We need the rotor of a turbomolecular pump that takes in 700 L/s of nitrogen through a 153 mm inlet and delivers it at 10 Pa, at 36,000 rpm, anticlockwise from above. It sits on a 19.55 mm shaft and rests on a shim, the datum for heights; a washer and an M12 nut clamp it 35 mm up. Seven stators, each split into two halves, in rings of 181.6 mm bore, start at −42.5, −33 and −23.5 (3.5 mm high, 114 mm bore), −14 and −0.5 (5.5 high, 82 bore), and 13 and 31.5 (8.5 high, 54 bore). Below them a smooth conical sleeve narrows from 168.1 mm at −42.5 to 159.4 mm at −116.5, and inside stands a fixed spindle, 60 mm across down to −43.5 and 88 mm below −67.5. It must be balanced in its own bearings; 400 a year.

Blades must move about as fast as the gas molecules, some 470 m/s. Tips at 180 mm reach π × 0.18 × 600 = 339 m/s and clear the rings by 0.8 mm.

I mill it from one piece of 7075-T6 on five axes, as separate discs would each need a fit and a balance. Of the seven blade rows, the top one is 14 mm high and steep, for speed; the lowest three are 4 mm high and flat, for compression. Blades flatten toward the tip, where they move faster.

At 10 Pa blades work poorly, so a drum with twelve helical grooves follows, 6 mm deep at the top and 2 mm at the outlet. As a ring of 130 mm bore and 154 mm groove root it carries ρω²(3+ν)/4 × (b² + 0.21a²) = 225 MPa, and the lands add a tenth. Warm 7075 yields at about 420.

The hub is bored 19.5 mm, 0.05 mm tight. Two rings of eight M4 holes take balancing screws.

CAD program (FreeCAD, mm):

```python
"""Rotor. Its z = 0 is the drum's lower edge, 116.5 mm below the face that rests on the shim."""

import math
import FreeCAD as App
import Part
from FreeCAD import Vector

RUN_OUT = 2  # pitches of drilled hole under a thread
LEG_H = 71
FOOT_H = 10
FOOT_SUNK = 4
CHASSIS_H = 35
TIP_D = 180
TIP_T = 0.7
GAP = 1
# stators: height, root
LOWER, MIDDLE, UPPER = (3.5, 120), (5.5, 88), (8.5, 60)
# rows: blades, angle, tip angle, height, root, thickness
STAGES = 3 * [(LOWER, (32, 26, 17, 4, 120, 0.8))] + [(MIDDLE, (30, 40, 21, 6, 88, 0.9)), (MIDDLE, (32, 48, 25, 6, 80, 0.9))]
STAGES += [(UPPER, (26, 56, 36, 8, 60, 1)), (UPPER, (20, 62, 40, 14, 52, 1.2))]
PITCHES = [stator[0] + row[3] + 2 * GAP for stator, row in STAGES]
INNER_RIM = 3
DRUM_AT = 69
DRUM_ROOT = 154
DRUM_BORE = 130
DRUM_H = 68
DRAG_H, DRAG_STARTS, DRAG_LEAD, DRAG_W, DRAG_R, DRAG_IN, DRAG_OUT = 74, 12, 144, 9.5, 2.5, 6, 2  # grooves: width, corner, depth at inlet and outlet
LEVELS = [DRAG_H + sum(PITCHES[:i]) for i in range(len(PITCHES) + 1)]  # stators' undersides, over the drum's lower edge
ROWS = [(row, level + stator[0] + GAP) for (stator, row), level in zip(STAGES, LEVELS)]
ROTOR_H = LEVELS[-1] - GAP
NUT_POCKET_D, NUT_POCKET_H, BELL_D, BALANCE_PCD, BALANCE_Z = 32, 20, 64, 42, 76
TRIM = (4, 0.7, 3.3, 7)  # M4: diameter, pitch, core, depth
BEARING_W = 9
UPPER_BEARING = 195
HOUSING_D = 88
SLINGER_H = 16
HUB_BORE = 19.5
SHIM_T = 0.5
LEG_Z = FOOT_H - FOOT_SUNK
CHASSIS_Z = LEG_Z + LEG_H
BODY_Z = CHASSIS_Z + CHASSIS_H
ROTOR_Z = BODY_Z + DRUM_AT
SLINGER_Z = CHASSIS_Z + UPPER_BEARING + BEARING_W
HUB_Z = SLINGER_Z + SLINGER_H + SHIM_T
ORIGIN = Vector(0, 0, 0)
Z = Vector(0, 0, 1)


def turned(angle):
    return App.Placement(ORIGIN, App.Rotation(Z, angle))


def circle(pcd, count, z=0):
    """Places on a bolt circle; their z points out of the face."""
    return [turned(360 * k / count) * App.Placement(Vector(pcd / 2, 0, z), App.Rotation()) for k in range(count)]


def side(angle, radius, z):
    """A place whose z points outward."""
    return turned(angle) * App.Placement(Vector(radius, 0, z), App.Rotation(Vector(0, 1, 0), 90))


def hub_d(stator):
    return stator[1] - 2 * (INNER_RIM + GAP)


BALANCE_HOLES = circle(BALANCE_PCD, 8, ROTOR_H) + [side(45 * k, hub_d(LOWER) / 2, BALANCE_Z) for k in range(8)]


def section(*corners):
    """Half section through corners (diameter, z); a third number is a chamfer or, if negative, a radius."""
    points = [Vector(corner[0] / 2, 0, corner[1]) for corner in corners]
    edges, ends = [], []
    for i, (point, corner) in enumerate(zip(points, corners)):
        size = corner[2] if len(corner) == 3 else 0
        before = (points[i - 1] - point).normalize()
        after = (points[(i + 1) % len(points)] - point).normalize()
        half = before.getAngle(after) / 2
        length = size if size >= 0 else -size / math.tan(half)
        start, end = point + before * length, point + after * length
        if ends:
            edges.append(Part.LineSegment(ends[-1], start).toShape())
        if size > 0:
            edges.append(Part.LineSegment(start, end).toShape())
        elif size < 0:
            middle = point + (before + after).normalize() * (-size / math.sin(half) + size)
            edges.append(Part.Arc(start, middle, end).toShape())
        ends += [start, end]
    edges.append(Part.LineSegment(ends[-1], ends[0]).toShape())
    return Part.Face(Part.Wire(edges))


def ring(bore, outside, z0, z1):
    return section((bore, z0), (outside, z0), (outside, z1), (bore, z1)).revolve(ORIGIN, Z, 360)


def drilled(places, d, depth):
    hole = Part.makeCylinder(d / 2, depth, Vector(0, 0, -depth))
    return [hole.transformed(place.toMatrix()) for place in places]


def tapped(places, thread):
    d, pitch, core, depth = thread
    return drilled(places, d, depth) + drilled(places, core, depth + RUN_OUT * pitch)


def drum_d(z):
    """The drum tapers, so that its grooves grow shallower toward the outlet."""
    return DRUM_ROOT + 2 * (DRAG_OUT + (DRAG_IN - DRAG_OUT) * z / DRUM_H)


def rotor_blank():
    """Drum and hub, without the rims under the blades."""
    floor = ROTOR_H - NUT_POCKET_H
    bell, hubs, under = HUB_Z - ROTOR_Z, [], DRUM_H
    for stator in LOWER, MIDDLE, UPPER:
        top = max(z + row[3] for (other, _), (row, z) in zip(STAGES, ROWS) if other == stator)
        hubs += [(hub_d(stator), under), (hub_d(stator), top)]
        under = top
    profile = section((DRUM_BORE, 0, 0.5), (drum_d(0), 0), (drum_d(DRUM_H), DRUM_H), *hubs, (NUT_POCKET_D, ROTOR_H, 1), (NUT_POCKET_D, floor, -1.5),
                      (HUB_BORE, floor), (HUB_BORE, bell), (BELL_D, bell, -1.5), (BELL_D, bell - 30),
                      (HOUSING_D, DRUM_H - 10, -3), (DRUM_BORE, DRUM_H - 10, -6))
    return profile.revolve(ORIGIN, Z, 360)


def rotor_blade(row):
    """Twisted and tapered from root to tip; leading edge high, for a rotor that turns anticlockwise seen from above."""
    _, root_angle, tip_angle, height, root, root_thick = row
    low, high = -1, height + 1  # trimmed to the row's height below
    profiles = []
    for x, angle, thick in (root / 2 - 1, root_angle, root_thick), (TIP_D / 2 + 1, tip_angle, TIP_T):
        slope, half = 1 / math.tan(math.radians(angle)), thick / math.sin(math.radians(angle)) / 2
        y0, y1 = (low - height / 2) * slope, (high - height / 2) * slope
        profiles.append(Part.makePolygon([Vector(x, y0 - half, low), Vector(x, y0 + half, low),
                                          Vector(x, y1 + half, high), Vector(x, y1 - half, high),
                                          Vector(x, y0 - half, low)]))
    blade = Part.makeLoft(profiles, True, True)
    return blade.common(Part.makeCylinder(TIP_D / 2, height)).removeSplitter().Solids[0]


flute = section((DRUM_ROOT, -DRAG_W / 2, -DRAG_R), (TIP_D, -DRAG_W / 2), (TIP_D, DRAG_W / 2), (DRUM_ROOT, DRAG_W / 2, -DRAG_R)).OuterWire
# right-handed
groove = Part.makeLoft([flute.rotated(ORIGIN, Z, 360 * z / DRAG_LEAD).translated(Vector(0, 0, z)) for z in range(-5, DRUM_H + 6, 3)], True, False)

rotor = rotor_blank()
rotor = rotor.cut(tapped(BALANCE_HOLES, TRIM))
rotor = rotor.cut([groove.rotated(ORIGIN, Z, 360 * k / DRAG_STARTS) for k in range(DRAG_STARTS)])

rims, blades = [], []
for (stator, _), (row, z) in zip(STAGES, ROWS):
    count, height, root = row[0], row[3], row[4]
    if root > hub_d(stator):
        # the rim's seam lies midway between two blades
        rim = ring(hub_d(stator) - 2, root, z, z + height)
        rims.append(rim.rotated(ORIGIN, Z, 180 / count))
    blade = rotor_blade(row)
    blades += [blade.transformed(place.toMatrix()) for place in circle(0, count, z)]

result = rotor.fuse(rims + blades)
Part.show(result)
```
